We need the clear cover over the pilot of a small toy jet. It is pushed on by a child, with up to 50 N, and may be leaned on later.

Datum: x from the mast axis, nose negative; z from the floor; everything is centred on the middle plane.

- It stands on a sloping sill: z 32 at x -35.3, rising 0.47 mm per mm toward the tail. The fuselage closes the front at x -35.3.
- Two ribbed sockets for 1.6 mm pegs open upward in the sill at x -33.3 and -10.8, 3.1 mm deep. The ribs leave 1.4 mm.
- The pilot's helmet tops out at z 50 at x -20.6, and is 12.2 mm wide at z 42.5.
- The headrest reaches z 46 at x -13.2.
- The solar panel above can swing down to z 54.5, and the mast's recess begins at x -5.

Sunlight, 60 °C, 100,000 a year.

Clear, tough and warm in the sun points to polycarbonate, moulded in a polished tool. The tool parts on the sloping sill, so the bubble has no line across its view.

The bubble runs from x -35.15 to -7.3 and is 16.2 mm wide. Its top is at z 52.6, under the panel's sweep. The wall is 1.2 mm, which leaves about 1.3 mm above the helmet.

Two 1.6 mm pegs reach 2.8 mm below the sill and grip the sockets' ribs by 0.2 mm. They point straight down rather than square to the sill, so one vertical push seats both, and they lie along the mould's draw. Inside, each peg continues as a slim post up to the skin, which carries the push into the bubble. The posts stand at the two ends, clear of the pilot.

The gate is on the front edge, where the fuselage hides it.

The part in CadQuery (millimetres):

```python
"""Canopy."""

import math
import cadquery as cq

DRAFT = 1
RIB_DRAFT = 0.6
LEAD_IN = 0.3
PAST = 1  # a lofted half runs this far past its seam, and is trimmed
SILL_X, SILL_Z, SILL_RISE = -35.3, 32, 0.47
CANOPY = [(-35.15, 4.4, 34.8, 2.3), (-34.8, 5, 38, 2.3), (-33.9, 5.8, 42.4, 2.3), (-32, 6.7, 47, 2.3), (-29, 7.4, 50.9, 2.3), (-25, 7.9, 52.6, 2.3),
          (-21, 8.1, 52.5, 2.3), (-17, 7.8, 51.3, 2.4), (-13, 6.8, 49.5, 2.4), (-10, 5.1, 47.7, 2.3), (-8.2, 3.2, 46.4, 2.2), (-7.3, 1.2, 45.7, 2.1)]
CANOPY_WALL = 1.2
CANOPY_PEGS, CANOPY_PEG_D, CANOPY_PEG_LENGTH = (-33.3, -10.8), 1.6, 2.8  # x
NECK_Z = 54.6


def tan(degrees):
    return math.tan(math.radians(degrees))


def sill(x):
    return SILL_Z + (x - SILL_X) * SILL_RISE


def even(rows, count):
    """Rows at even steps, on curves that pass through the given ones and never overshoot them."""
    steps = [math.hypot(b[0] - a[0], max(abs(b[1] - a[1]), abs(b[2] - a[2]))) for a, b in zip(rows, rows[1:])]
    rates = [[(v - u) / h for u, v in zip(a, b)] for a, b, h in zip(rows, rows[1:], steps)]
    slopes = [rates[0], *([2 * p * q / (p + q) if p * q > 0 else 0 for p, q in zip(a, b)] for a, b in zip(rates, rates[1:])), rates[-1]]
    out = []
    for i in range(count):
        s, k = i * sum(steps) / (count - 1), 0
        while k < len(steps) - 1 and s > steps[k]:
            s, k = s - steps[k], k + 1
        t, h = s / steps[k], steps[k]
        out.append([(1 + 2 * t) * (1 - t) ** 2 * a + t * (1 - t) ** 2 * h * p + t * t * (3 - 2 * t) * b + t * t * (t - 1) * h * q
                    for a, b, p, q in zip(rows[k], rows[k + 1], slopes[k], slopes[k + 1])])
    return out


def inset(fine, x, column, wall, way):
    """The line that lies one wall inside a column of the rows, at x."""
    return way * min(way * r[column] - math.sqrt(wall ** 2 - (r[0] - x) ** 2) for r in fine if abs(r[0] - x) < wall)


def arch(x, half, crown, n, base):
    """A half section across X, 2 x half wide at base and closed at crown, with draft."""
    way, high = math.copysign(1, crown - base), abs(crown - base) + PAST
    lean = min(tan(1.5 * DRAFT) * high, half / 4)
    wide = half / (1 - (PAST / high) ** n) ** (1 / n) + lean * PAST / high
    turns = [k * math.pi / 400 for k in range(401)]
    rise = [math.sin(t) ** (2 / n) if 0 < k < 400 else 0 for k, t in enumerate(turns)]
    fine = [cq.Vector(x, (wide - lean * r) * math.copysign(abs(math.cos(t)) ** (2 / n), math.cos(t)), base + way * (high * r - PAST)) for t, r in zip(turns, rise)]
    run = [0]
    for a, b in zip(fine, fine[1:]):
        run.append(run[-1] + (b - a).Length)
    points = [fine[0]]
    for k in range(1, 12):
        s = run[-1] * k / 12
        i = max(j for j, length in enumerate(run) if length <= s)
        points.append(fine[i] + (fine[i + 1] - fine[i]) * ((s - run[i]) / (run[i + 1] - run[i])))
    points.append(fine[-1])
    ways = [cq.Vector(0, -lean, turn * way * high).normalized() * (run[-1] / 12) for turn in (1, -1)]
    return cq.Wire.assembleEdges([
        cq.Edge.makeSpline(points, tangents=ways, parameters=list(range(13)), scale=False),
        cq.Edge.makeLine(points[-1], points[0]),
    ])


def half_body(rows, base, wall=0, count=26):
    """A smooth half body that stands on, or hangs from, the line base(x); with a wall, the room inside it."""
    if wall:
        fine, way = even(rows, 600), math.copysign(1, rows[0][2] - base(rows[0][0]))
        inner = [(r[0], inset(fine, r[0], 1, wall, 1), inset(fine, r[0], 2, wall, way), r[3]) for r in fine[::4] if rows[0][0] + wall < r[0] < rows[-1][0] - wall]
        rows = [r for r in inner if r[1] > 0.7 and way * (r[2] - base(r[0])) > 0.6]
        rows = rows[:-3:5] + rows[-1:]
    return cq.Workplane(obj=cq.Solid.makeLoft([arch(*r, base(r[0])) for r in even(rows, count)]))


def turned(profile, at=(0, 0)):
    """A solid of revolution about an upright axis, from its points (radius, z)."""
    return (
        cq.Workplane("XZ", origin=(*at, 0))
        .polyline([(0, profile[0][1]), *profile, (0, profile[-1][1])])
        .close()
        .revolve(360, (0, 0, 0), (0, 1, 0))
    )


def post(d, z0, z1, at=(0, 0), draft=DRAFT):
    """A round post of diameter d at its tip z0, which thickens toward its root z1."""
    return turned([(d / 2, z0), (d / 2 + abs(z1 - z0) * tan(draft), z1)], at)


def peg(d, root, tip, at=(0, 0)):
    """A straight peg with a lead-in."""
    lead = min(LEAD_IN, d / 8)
    return turned([(d / 2, root), (d / 2, tip - math.copysign(lead, tip - root)), (d / 2 - lead, tip)], at)


def bubble(wall=0):
    return half_body(CANOPY, sill, wall, 30)


def make_canopy():
    room = bubble(CANOPY_WALL)
    for x in CANOPY_PEGS:
        room = room.cut(post(CANOPY_PEG_D + 0.1, sill(x) - 2, NECK_Z, (x, 0), RIB_DRAFT))
    sill_plane = cq.Plane(origin=(SILL_X, 0, SILL_Z), xDir=(1, 0, SILL_RISE), normal=(-SILL_RISE, 0, 1))
    above = cq.Workplane(sill_plane).box(100, 100, 100, centered=(True, True, False))
    canopy = bubble().intersect(above).cut(room)
    for x in CANOPY_PEGS:
        canopy = canopy.union(peg(CANOPY_PEG_D, sill(x) + 0.8, sill(x) - CANOPY_PEG_LENGTH, (x, 0)))
    return canopy


result = make_canopy()
```
